Each wheel of a six-wheeled robot has a motor whose housing also carries the wheel drive on a swing arm; 30 are needed a year. Distances run outward along the axis from the arm's face, which has a 146 mm bore and six M8 threads on a 168 mm circle from 0°. The 115 mm stator is bonded in, its outer end at 46, and a 42 x 12 mm bearing starts at 55. A reducer seats at 69 on a 100 mm pilot 3.2 deep, with eight M6 screws on 130 mm from 22.5°. At -12 an end shield is held by three M5 screws on 125 mm at 30, 150 and 270°, and a cover of 138 mm bore reaches to -4. Kerbs put 2.5 kN on the wheel at 165. The motor's heat leaves here; sealing is IP54.

Stator, bearing and reducer must share one axis and the motor must shed heat, so the housing is turned from 6061-T6 bar. Thirty a year would not repay a casting tool.

A 10 mm flange, 186 across, takes the M8 screws. Inboard of it, a 145.8 mm spigot enters the arm, and a 137.95 mm one with an O-ring groove enters the cover. The stator seats in 115.05 mm, which leaves room for adhesive, against a shoulder at 46.

Four grooves, 5 wide and 10 deep, form the cooling fins and leave a wall of 5.5 mm. The wheel load there gives 2.5 kN x 145 mm / 59,900 mm³ = 6 MPa, so heat and threads set the shape, not strength.

The M6 core holes end at 52, 3 mm short of the last groove. The reducer's pilot is 3 mm high, so the flat faces meet first, and a face groove there holds the second O-ring. Anodising protects the outside.

CAD program (CadQuery, mm):

```python
"""Motor housing."""

import math
import cadquery as cq

PITCH = {3: 0.5, 4: 0.7, 5: 0.8, 6: 1, 8: 1.25, 10: 1.5, 12: 1.75}
CLEAR = {3: 3.4, 4: 4.5, 5: 5.5, 6: 6.6, 8: 9, 10: 10.3, 22: 22.3, 25: 25.3, 40: 40.3}
DRIVE_D = 146
DRIVE_FLANGE_D = 186
DRIVE_FLANGE_T = 10
DRIVE_PCD = 168
DRIVE_SCREWS = 6
STATOR_D = 115
STACK_END = 46
STATOR_SEAT, FIN_ROOT, FIN_GAP, FIN_ZS = STATOR_D + 0.05, 126, 5, (20, 28, 36, 44)
SHIELD_FACE = -12
SHIELD_PCD = 125
COVER_SEAT = -4
COVER_BORE = 138
GROOVE_Z = -9.4
GROOVE_W = 2.7
GROOVE_D = 135
FACE_GROOVE_D, FACE_GROOVE_DEPTH = 108, 1.5
BALL_OD = 42
BALL_W = 12
BALL_ZS = (-21, 55)
LIP_D = 36
REDUCER_Z = 69
REDUCER_PILOT = 100
REDUCER_PCD = 130
REDUCER_SCREWS = 8
REDUCER_SPIGOT = REDUCER_PILOT - 0.04
DRIVE_SPIGOT = DRIVE_D - 0.2
COVER_SPIGOT = COVER_BORE - 0.05
SHIELD_ANGLES = (30, 150, 270)
DRIVE_ANGLES = [360 / DRIVE_SCREWS * k for k in range(DRIVE_SCREWS)]
REDUCER_ANGLES = [360 / REDUCER_SCREWS * (k + 0.5) for k in range(REDUCER_SCREWS)]


def around(pcd, angles):
    """Points on a pitch circle."""
    return [(pcd / 2 * math.cos(math.radians(a)), pcd / 2 * math.sin(math.radians(a))) for a in angles]


def drilled(points, z, d, depth):
    """Cylinders from height z, upwards for a positive depth."""
    return cq.Workplane("XY", origin=(0, 0, z)).pushPoints(points).circle(d / 2).extrude(depth)


def tapped(points, z, d, depth):
    """A blind thread at the given places, with its core hole three pitches deeper."""
    core_depth = depth + math.copysign(3 * PITCH[d], depth)
    return drilled(points, z, d, depth).union(drilled(points, z, d - PITCH[d], core_depth))


def corners(profile):
    """A turned outline of (diameter, z) or (diameter, z, chamfer) as plain (radius, z) points."""
    plain, points = [cq.Vector(p[0] / 2, p[1], 0) for p in profile], []
    for k, p in enumerate(profile):
        near = (plain[k - 1], plain[(k + 1) % len(plain)])
        points += [plain[k] + (q - plain[k]).normalized() * p[2] for q in near] if len(p) > 2 else [plain[k]]
    return [(round(p.x, 4), round(p.y, 4)) for p in points]


def turned(profile):
    return cq.Workplane("XZ").polyline(corners(profile)).close().revolve(360, (0, 0, 0), (0, 1, 0))


BALL_TOP = BALL_ZS[1] + BALL_W
MOTOR_HOUSING = [(STATOR_SEAT, SHIELD_FACE, 0.5), (COVER_SPIGOT, SHIELD_FACE, 0.8), (COVER_SPIGOT, GROOVE_Z), (GROOVE_D, GROOVE_Z), (GROOVE_D, GROOVE_Z + GROOVE_W), (COVER_SPIGOT, GROOVE_Z + GROOVE_W),
                 (COVER_SPIGOT, COVER_SEAT), (DRIVE_SPIGOT, COVER_SEAT, 0.5), (DRIVE_SPIGOT, 0), (DRIVE_FLANGE_D, 0, 0.5), (DRIVE_FLANGE_D, DRIVE_FLANGE_T, 0.5), (DRIVE_D, DRIVE_FLANGE_T),
                 *[p for z in FIN_ZS for p in ((DRIVE_D, z), (FIN_ROOT, z), (FIN_ROOT, z + FIN_GAP), (DRIVE_D, z + FIN_GAP))], (DRIVE_D, REDUCER_Z, 0.5),
                 (REDUCER_SPIGOT, REDUCER_Z), (REDUCER_SPIGOT, REDUCER_Z + 3, 0.5), (LIP_D, REDUCER_Z + 3), (LIP_D, BALL_TOP), (BALL_OD, BALL_TOP), (BALL_OD, BALL_ZS[1], 0.5),
                 (STATOR_D - 3.5, BALL_ZS[1]), (STATOR_D - 3.5, STACK_END), (STATOR_SEAT, STACK_END)]
SHIELD_THREAD, REDUCER_THREAD = 10, 14


def face_groove(low):
    """For the O-ring against a face of the reducer."""
    inside, outside, high = FACE_GROOVE_D, FACE_GROOVE_D + 2 * GROOVE_W, low + FACE_GROOVE_DEPTH
    return turned([(inside, low), (outside, low), (outside, high), (inside, high)])


result = (
    turned(MOTOR_HOUSING)
    .cut(face_groove(REDUCER_Z - FACE_GROOVE_DEPTH))
    .cut(drilled(around(DRIVE_PCD, DRIVE_ANGLES), DRIVE_FLANGE_T, CLEAR[8], -DRIVE_FLANGE_T))
    .cut(tapped(around(REDUCER_PCD, REDUCER_ANGLES), REDUCER_Z, 6, -REDUCER_THREAD))
    .cut(tapped(around(SHIELD_PCD, SHIELD_ANGLES), SHIELD_FACE, 5, SHIELD_THREAD))
)
```
